A robot on an overhead IPE 120 beam must be stopped at each end of its rail. On each side of the beam's web one such part carries a buffer, and the trolley's wheels run into these.

- The web is 4.4 thick. Between the flanges 107 is free, with corner radii of 7.
- The wheels' centres run 36 above the lower flange. Their treads reach from 11 to 34 from the beam's middle.
- The buffer is 30 wide, 50 high and 100 long, with an M10 stud 15 long at its centre.
- A pair of buffers takes 170 J in 60 of stroke, so each part sees up to about 3 kN along the beam.
- The stops go on after the trolleys are on the rail. The beam may be drilled.
- The barn air is damp.
- 240 a year.

Two blocks, one each side of the web, can share their bolts: each M12 passes through block, web and block, and clamps all three. Neither block is welded to the beam, so the stops come off when a trolley must.

Each block is 50 × 30 flat bar in mild steel S235, sawn to 95 and painted. The bar's section matches the buffer's foot, which is thus backed all over. Against the web the block fills from 2 to 32 from the beam's middle, so the buffer lies in front of the treads. Centred on the wheels' height, it ends 11 above the lower flange and clears the corner radius by 4.

The M10 thread is 18 deep in the end face, for a stud of 15. The 13 mm cross holes are 42 and 75 from that face, well behind the tapped hole. Two bolts keep the block from tilting. If they bore on the web alone, the pair's 6 kN would press it with 6,000 / (2 × 12 × 4.4) = 57 MPa.

The part in CadQuery (millimetres):

```python
"""End stop.

x counts from the beam's middle, y from the buffer's face into the block, z from the wheels' centres, 36 above the lower flange.
"""

import cadquery as cq

CLEAR = {3: 3.4, 4: 4.5, 5: 5.5, 6: 6.6, 8: 9, 10: 11, 12: 13, 16: 17}  # bolt holes
RAIL_WEB = 4.4
STOP_L = 95
STOP_H = 50
STOP_T = 30
STOP_BOLT_Y = (42, 75)
BUFFER_TAP = 18
BUFFER_PILOT = (8.5, 22)

stop = (
    cq.Workplane("XY", origin=(RAIL_WEB / 2, 0, 0))
    .box(STOP_T, STOP_L, STOP_H, centered=(False, False, True))
    .faces(">X")
    .workplane(origin=(0, 0, 0))
    .pushPoints([(y, 0) for y in STOP_BOLT_Y])
    .hole(CLEAR[12])
    .faces("<Y")
    .workplane(centerOption="CenterOfBoundBox")
    .hole(10, BUFFER_TAP)  # M10
    .faces("<Y")
    .workplane(centerOption="CenterOfBoundBox")
    .hole(*BUFFER_PILOT)
)

result = stop
```
